A light solar toy car rolls on four of these, 1,200 a year, each pushed by a child's thumbs on to a plain 4 mm h9 axle and held by grip alone. Measured from the axle's centre, a 20.8 mm gear on the same axle must stay at least 4 mm off the floor, the solar panel passes 16.8 mm above the front axle, and a 2 mm motor shaft stands beside the wheel at 19.3 mm. The motor gives 1.25 mN m, a leaning hand puts up to 15 N on one wheel, and the car may stand in the sun at 60 °C.

The gear sets the smallest diameter, 20.8 + 2 x 4 = 28.8 mm, and the panel the largest, 33.6. At 31.5 mm the wheel keeps the gear 5.3 mm off the floor and clears the panel by 1 mm.

It is printed in PETG, which stays firm at 60 °C, with the relief upward so that the flat inner face lies on the bed. The disc is 4 mm thick at rim and hub. A six-sided recess thins it to 2.5 mm around a raised triangle.

Three 30° lands, reamed to 3.94 mm, run right through the bore and grip the axle. Between them the bore stands 0.3 mm clear, so thumbs needn't force a full circle of contact. A 0.3 mm lead-in on the inner face helps the wheel start. The push needed is still to be tested.

The model, in CadQuery:

```python
"""Wheel."""

from math import cos, radians, sin
import cadquery as cq

LEAD_IN = 0.3
AXLE_D = 4
BORE_RELIEF = 0.3  # to the shaft, between the lands
LANDS, LAND_ARC = 3, 30
AXLE_BORE = 3.94  # over the lands: 5/32 inch reamer, 0.03 under; 0.06 tight on the axle
WHEEL_D, WHEEL_T = 31.5, 4
RIM_W = 2
RELIEF_STEP = 0.5  # rim and hub stand this far above ledge and triangle
WEB_T = 2.5
RECESS_R, RECESS_SIDE = 12.8, 45  # six-sided recess: corner radius, and the angle that a short side spans
TRIANGLE_R = 8.7
RECESS_ROUND, EDGE_ROUND = 1.2, 0.3  # corners of the recess; tips of the triangle and edge of the rim
HUB_D = 7.6


def polar(radius, angle):
    return radius * cos(radians(angle)), radius * sin(radians(angle))


def hub_bore(shaft, bore, lands):
    """What is cut from a hub for a shaft that enters on z = 0: the hole, less its lands."""
    relief = shaft / 2 + BORE_RELIEF
    outside = relief + BORE_RELIEF
    cut = cq.Workplane("XY").circle(relief).extrude(lands)
    land = (
        cq.Workplane("XZ")
        .polyline([(relief, 0), (outside, 0), (outside, lands), (bore / 2, lands), (bore / 2, LEAD_IN)])
        .close()
        .revolve(LAND_ARC, (0, 0, 0), (0, 1, 0))
    )
    for i in range(LANDS):
        cut = cut.cut(land.rotate((0, 0, 0), (0, 0, 1), i * 360 / LANDS))
    return cut


corners = [polar(RECESS_R, middle + side * RECESS_SIDE / 2) for middle in range(0, 360, 120) for side in (-1, 1)]
ledge = WHEEL_T - RELIEF_STEP
bore = hub_bore(AXLE_D, AXLE_BORE, WHEEL_T)

step = (
    cq.Workplane("XY", origin=(0, 0, ledge))
    .circle(WHEEL_D / 2 - RIM_W)
    .circle(HUB_D / 2)
    .extrude(RELIEF_STEP)
)
triangle = (
    cq.Workplane("XY", origin=(0, 0, WEB_T))
    .polygon(3, 2 * TRIANGLE_R)
    .extrude(ledge - WEB_T)
    .edges("|Z")
    .fillet(EDGE_ROUND)
)
recess = (
    cq.Workplane("XY", origin=(0, 0, WEB_T))
    .polyline(corners)
    .close()
    .extrude(ledge - WEB_T)
    .edges("|Z")
    .fillet(RECESS_ROUND)
    .cut(triangle)
)

wheel = (
    cq.Workplane("XY")
    .circle(WHEEL_D / 2)
    .extrude(WHEEL_T)
    .faces("<Z")
    .edges()
    .chamfer(LEAD_IN)
    .faces(">Z")
    .edges()
    .fillet(EDGE_ROUND)
    .cut(step)
    .cut(recess)
    .cut(bore)
)

result = wheel
```
